We need the front end of a servo motor: it bolts the motor to a machine and carries the front bearing. Depths count back from the mounting face. The machine takes a 70 mm square face, a 60 j6 pilot 2.5 mm high, and M5 bolts on the diagonals, on a 75 or 82 mm circle, put in from behind with 10 mm washers. On the axis sit a 30 × 7 mm shaft seal at depth 6 to 13 and a 40 × 12 mm bearing at 16.5 to 28.5, which must slide, is pushed rearward by a wave washer on a shim at 14.1, and brings 873 N sideways. A housing with a 62 mm bore butts on at depth 16, sealed by a 59 × 1.5 O-ring and drawn up by four M4 screws at ±18, ±29.7 mm that reach forward to depth 8. An M4 × 8 earth screw stands on top at depth 10, with 2.5 mm of washers under its head. The wound stator begins at depth 34. IP65; 20,000 a year.

Pilot, bearing and housing must share one axis, and the rest is only structure, so at 20,000 a year I die-cast it in A380 and machine the seats. The bearing seat and a 45 mm land outside it are turned from the rear in one setting; the flange is then held on that land while face, pilot and seal seat are cut. This leaves 2.5 mm of wall round the bearing. The hub ends at depth 33, clear of the coils.

A 3 mm web joins hub and rim, stiffened by three ribs and by three bosses over blind holes. Slots 5.8 mm wide at the face serve both bolt circles, and a relief behind each seats the washer on the inner one. The 61.97 mm spigot has a groove that squeezes the 1.5 mm cord to 1.15 mm. Cored pockets keep the lobes' walls even. The housing screws' M4 threads run 9.2 mm deep, for 8 mm of screw; the earth screw's runs 6.7 mm deep, for the 5.5 mm that its washers leave. Paint covers the outside, but the earth screw needs a bare 10 mm spot face.

The model, in build123d:

```python
"""Front flange. Origin in the flange face; z points to the rear, y up."""

import math
from build123d import *

SQUARE = 70
DRAFT = 1  # degrees, on die-cast outsides
CORE_DRAFT, PIN_DRAFT = 1.5, 2  # degrees, on what the die's cores and pins form
CAST_FILLET = 0.8
LEAD_IN = 0.5
FLANGE_T, FLANGE_CORNER = 8.5, 5.5
PILOT_D, PILOT_H, PILOT_CHAMFER = 60, 2.5, 0.4  # IEC 60072 pilot, j6
BOLT_CIRCLES, SLOT_W = (75, 82), 5.8  # for M5 bolts
RECESS_D, RECESS_FLOOR, RECESS_DRAFT = 54, 3, 4
BOSS_D, BOSS_FACE, BOSS_EDGE = 36, 1, 0.4
BLIND_CIRCLE, BLIND_D, BLIND_DEPTH, BLIND_FIRST = 46, 4.3, 6, 90
BLIND_PAD_W, BLIND_PAD_L, BLIND_PAD_H, BLIND_PAD_EDGE = 6, 7.5, 0.4, 0.3
EJECTOR_D, EJECTOR_DEPTH = 3, 0.15
FLANGE_WEB = 3
FLANGE_HUB_D, FLANGE_HUB_END = 47, 33
CHUCK_LAND_D, CHUCK_LAND_L = 45, 11  # turned with the bearing seat; the flange is held on it while face and pilot are cut
WASHER_SEAT_D = 10.4  # room behind each slot for an ISO 7089 M5 washer on the inner bolt circle
FLANGE_RIB_W, FLANGE_RIB_END, BLIND_BOSS_W, BLIND_BOSS_END = 2.5, 15, 7, 14
SEAL_STOP_D = 28
FLANGE_POCKET_FLOOR, CORE_HOLE_D, CORE_HOLE_DEPTH, CORE_HOLE_SPOT = 4, 3.6, 10.5, (11.8, 31.2)
EARTH_AT, EARTH_SEAT = 10, 34.5
EARTH_SEAT_D, EARTH_THREAD = 10, 6.7
HOUSING_AT = 16
HEAD_NOTCH = 22
NOTCH_R, LIP_R = 4.5, 2
SPIGOT_D, SPIGOT_L, SPIGOT_BORE = 61.97, 5, 57
GLAND_D, GLAND_W, GLAND_FROM = 59.7, 2, 1.3  # groove for an O-ring 59 x 1.5
SCREW_NEAR, SCREW_FAR = 18, 29.7  # the four housing screws' places, off the two middle planes
TIE_SPOTS = [(a * SCREW_NEAR, b * SCREW_FAR) for a in (1, -1) for b in (1, -1)]
TIE_THREAD = 9.2
POCKET_WALL = 1.8
POCKET_SLANT = 25
FLANGE_POCKET_R = 1.6
PITCH = {3: 0.5, 4: 0.7}
SEAL_D = 30
SEAL_W = 7
SEAL_AT = 6
FRONT_OD = 40
FRONT_AT = 16.5
BEARING_SLIDE = 0.01
WAVE_H = 1.9
SHIM_T = 0.5
WAVE_AT = FRONT_AT - WAVE_H


def polar(r, degrees):
    return r * math.cos(math.radians(degrees)), r * math.sin(math.radians(degrees))


UP = (Align.CENTER, Align.CENTER, Align.MIN)


def slope(length, degrees=DRAFT):
    return length * math.tan(math.radians(degrees))


def outline(points, plane=Plane.XY):
    """A closed polygon as a sketch; a third number rounds that corner."""
    with BuildSketch() as sketch:
        with BuildLine():
            Polyline(*[p[:2] for p in points], close=True)
        make_face()
        for x, y, radius in (p for p in points if len(p) == 3):
            fillet(sketch.vertices().sort_by_distance((x, y, 0))[0], radius)
    return plane * sketch.sketch


def half_section(points):
    """The half section of a round piece, from (radius, z) points."""
    return outline(points, Plane.XZ)


def turned(points):
    with BuildPart() as part:
        revolve(half_section(points), Axis.Z)
    return part.part


def ring(outer, inner, height):
    with BuildPart() as part:
        with BuildSketch():
            Circle(outer / 2)
            Circle(inner / 2, mode=Mode.SUBTRACT)
        extrude(amount=height)
    return part.part


def drill_depth(size, thread):
    """A blind tapped hole is drilled two pitches past its thread."""
    return thread + 2 * PITCH[size]


def tapped_hole(size, thread):
    """A blind tapped hole from z = 0 down: the thread at its major diameter, then the tap drill and its point."""
    core, deep = (size - PITCH[size]) / 2, drill_depth(size, thread)
    with BuildPart() as hole:
        revolve(half_section([(0, 0), (size / 2, 0), (size / 2, -thread), (core, -thread), (core, -deep), (0, -deep - slope(core, 20))]), Axis.Z)
    return hole.part


def cored_hole(d, depth):
    """What a pin of the die leaves, from z = 0 down."""
    return turned([(0, 0), (d / 2, 0), (d / 2 - slope(depth, PIN_DRAFT), -depth, CAST_FILLET), (0, -depth)])


def body_corners(flats, notch):
    """The square of the body, with a notch at each corner in line with the mounting slot."""
    quarter = [(flats / 2, notch, LIP_R), (notch, notch, NOTCH_R), (notch, flats / 2, LIP_R)]
    return [(c * x - s * y, s * x + c * y, r) for c, s in ((1, 0), (0, 1), (-1, 0), (0, -1)) for x, y, r in quarter]


def drafted(sketch, start, end, degrees=DRAFT, edge=0):
    """A prism from z = start to z = end that narrows toward its end, where its edge may be rounded."""
    with BuildPart() as prism:
        extrude(Plane.XY.offset(start) * sketch, end - start, dir=(0, 0, 1))
        draft(prism.faces().filter_by(Axis.Z, reverse=True), Plane((0, 0, start), z_dir=(0, 0, end - start)), degrees)
        if edge:
            fillet(prism.faces().sort_by(Axis.Z)[-1 if end > start else 0].edges(), edge)
    return prism.part


def lobe_pockets(flats, notch, corner, start, end):
    """Four cored pockets, two in each lobe at the sides, between the spigot, the flat and the notch."""
    x, y, clear = flats / 2 - POCKET_WALL, notch - POCKET_WALL, SPIGOT_D / 2 + CAST_FILLET
    c, s = polar(1, POCKET_SLANT)
    triangle = outline([(x, (clear - c * x) / s, corner), (x, y, corner), ((clear - s * y) / c, y, corner)])
    with BuildPart() as pockets:
        add(drafted(triangle, start, end, CORE_DRAFT, CAST_FILLET))
        mirror(about=Plane.YZ)
        mirror(about=Plane.XZ)
    return pockets.part


def spigot_skin(root, way):
    """The outside of a spigot from its root at z = root, pointing along way: O-ring groove and lead-in."""
    r, g = SPIGOT_D / 2, GLAND_D / 2
    skin = [(r, 0), (r, GLAND_FROM), (g, GLAND_FROM), (g, GLAND_FROM + GLAND_W), (r, GLAND_FROM + GLAND_W), (r, SPIGOT_L - LEAD_IN), (r - LEAD_IN, SPIGOT_L)]
    return [(x, root + way * z) for x, z in skin]


FRONT_SEAT_BORE = FRONT_OD + BEARING_SLIDE


def flange_bore():
    """From the front: the seal's seat, and the seat of wave washer and bearing."""
    seal, stop, seat, floor = SEAL_D / 2, SEAL_STOP_D / 2, FRONT_SEAT_BORE / 2, WAVE_AT - SHIM_T
    return [(seal + LEAD_IN, BOSS_FACE), (seal, BOSS_FACE + 1.5), (seal, SEAL_AT + SEAL_W), (stop, SEAL_AT + SEAL_W), (stop, floor),
            (seat, floor), (seat, FLANGE_HUB_END - LEAD_IN), (seat + LEAD_IN, FLANGE_HUB_END)]


def mounting_slots():
    with BuildSketch() as slots:
        with PolarLocations(sum(BOLT_CIRCLES) / 4, 4, 45):
            SlotCenterToCenter((BOLT_CIRCLES[1] - BOLT_CIRCLES[0]) / 2, SLOT_W)
    return slots.sketch


machined = True

web, mouth = RECESS_FLOOR + FLANGE_WEB, HOUSING_AT + SPIGOT_L
with BuildPart() as flange:
    with BuildSketch():
        RectangleRounded(SQUARE, SQUARE, FLANGE_CORNER)
    extrude(amount=FLANGE_T, taper=DRAFT)
    neck = outline(body_corners(SQUARE - 2 * slope(FLANGE_T), HEAD_NOTCH + slope(HOUSING_AT - FLANGE_T)))
    add(drafted(neck, FLANGE_T, HOUSING_AT))
    with Locations((0, 0, FLANGE_T)), PolarLocations(BOLT_CIRCLES[0] / 2, 4, 45):
        Cone(WASHER_SEAT_D / 2, WASHER_SEAT_D / 2 + slope(HOUSING_AT - FLANGE_T), HOUSING_AT - FLANGE_T, align=UP, mode=Mode.SUBTRACT)
    extrude(mounting_slots(), FLANGE_T, taper=DRAFT, mode=Mode.SUBTRACT)
    pilot = PILOT_D / 2
    revolve(half_section([(0, 0), (pilot, 0), (pilot, PILOT_CHAMFER - PILOT_H), (pilot - PILOT_CHAMFER, -PILOT_H), (0, -PILOT_H)]), Axis.Z)
    revolve(half_section([(0, HOUSING_AT), *spigot_skin(HOUSING_AT, 1), (0, mouth)]), Axis.Z)

    # The recess in the pilot, with the seal's boss, three padded blind holes and the ejector marks
    revolve(half_section([(0, -PILOT_H), (RECESS_D / 2, -PILOT_H), (RECESS_D / 2 - slope(PILOT_H + RECESS_FLOOR, RECESS_DRAFT), RECESS_FLOOR, CAST_FILLET),
                          (BOSS_D / 2 + slope(RECESS_FLOOR - BOSS_FACE, RECESS_DRAFT), RECESS_FLOOR, CAST_FILLET), (BOSS_D / 2, BOSS_FACE, BOSS_EDGE), (0, BOSS_FACE)]), Axis.Z, mode=Mode.SUBTRACT)
    with BuildSketch(Plane.XY.offset(RECESS_FLOOR)):
        with PolarLocations((BLIND_CIRCLE + BLIND_PAD_W - BLIND_PAD_L) / 2, 3, BLIND_FIRST):
            SlotOverall(BLIND_PAD_L, BLIND_PAD_W)
    extrude(amount=-BLIND_PAD_H)
    fillet(flange.faces(Select.LAST).filter_by(Plane.XY).group_by(Axis.Z)[0].edges(), BLIND_PAD_EDGE)
    with Locations((0, 0, RECESS_FLOOR)), PolarLocations(BLIND_CIRCLE / 2, 3, BLIND_FIRST + 60):
        Cylinder(EJECTOR_D / 2, EJECTOR_DEPTH, align=UP, mode=Mode.SUBTRACT)

    # The room behind the web, the bearing hub, its ribs and the bosses over the blind holes
    hub = FLANGE_HUB_D / 2
    revolve(half_section([(SPIGOT_BORE / 2, mouth), (SPIGOT_BORE / 2 - slope(mouth - web, CORE_DRAFT), web, 1), (hub, web, 1),
                          (hub - slope(mouth - web, CORE_DRAFT), mouth)]), Axis.Z, mode=Mode.SUBTRACT)
    revolve(half_section([(0, mouth), (hub - slope(mouth - web, CORE_DRAFT), mouth), (hub - slope(FLANGE_HUB_END - web, CORE_DRAFT), FLANGE_HUB_END), (0, FLANGE_HUB_END)]), Axis.Z)
    span = (SPIGOT_BORE - FLANGE_HUB_D) / 2 + 4
    for first, width, end in ((BLIND_FIRST + 60, FLANGE_RIB_W, FLANGE_RIB_END), (BLIND_FIRST, BLIND_BOSS_W, BLIND_BOSS_END)):
        with BuildSketch(Plane.XY.offset(web - 1)):
            with PolarLocations((SPIGOT_BORE + FLANGE_HUB_D) / 4 - 0.5, 3, first):
                Rectangle(span, width)
        extrude(amount=end - web + 1, taper=CORE_DRAFT)
    with Locations((0, 0, RECESS_FLOOR - BLIND_PAD_H)), PolarLocations(BLIND_CIRCLE / 2, 3, BLIND_FIRST):
        add(turned([(0, 0), (BLIND_D / 2, 0), (BLIND_D / 2 - slope(BLIND_DEPTH, RECESS_DRAFT), BLIND_DEPTH, CAST_FILLET), (0, BLIND_DEPTH)]), mode=Mode.SUBTRACT)

    # Pockets and holes that keep the lobes' walls even
    add(lobe_pockets(SQUARE - 2 * slope(HOUSING_AT), polar(BOLT_CIRCLES[0] / 2, 45)[1] - WASHER_SEAT_D / 2, FLANGE_POCKET_R, HOUSING_AT, FLANGE_POCKET_FLOOR), mode=Mode.SUBTRACT)
    with Locations(*[(a * CORE_HOLE_SPOT[0], b * CORE_HOLE_SPOT[1], HOUSING_AT) for a in (1, -1) for b in (1, -1)]):
        add(cored_hole(CORE_HOLE_D, CORE_HOLE_DEPTH), mode=Mode.SUBTRACT)

    if machined:
        revolve(half_section([(0, BOSS_FACE), *flange_bore(), (0, FLANGE_HUB_END)]), Axis.Z, mode=Mode.SUBTRACT)
        with Locations((0, 0, FLANGE_HUB_END - CHUCK_LAND_L)):
            add(ring(FLANGE_HUB_D, CHUCK_LAND_D, CHUCK_LAND_L), mode=Mode.SUBTRACT)
        with Locations(*[(x, y, HOUSING_AT) for x, y in TIE_SPOTS]):
            add(tapped_hole(4, TIE_THREAD), mode=Mode.SUBTRACT)
        with Locations(Plane((0, EARTH_SEAT, EARTH_AT), z_dir=(0, 1, 0))):
            Cylinder(EARTH_SEAT_D / 2, 1, align=UP, mode=Mode.SUBTRACT)  # bare spot face for the earth screw
            add(tapped_hole(4, EARTH_THREAD), mode=Mode.SUBTRACT)

result = flange.part
```
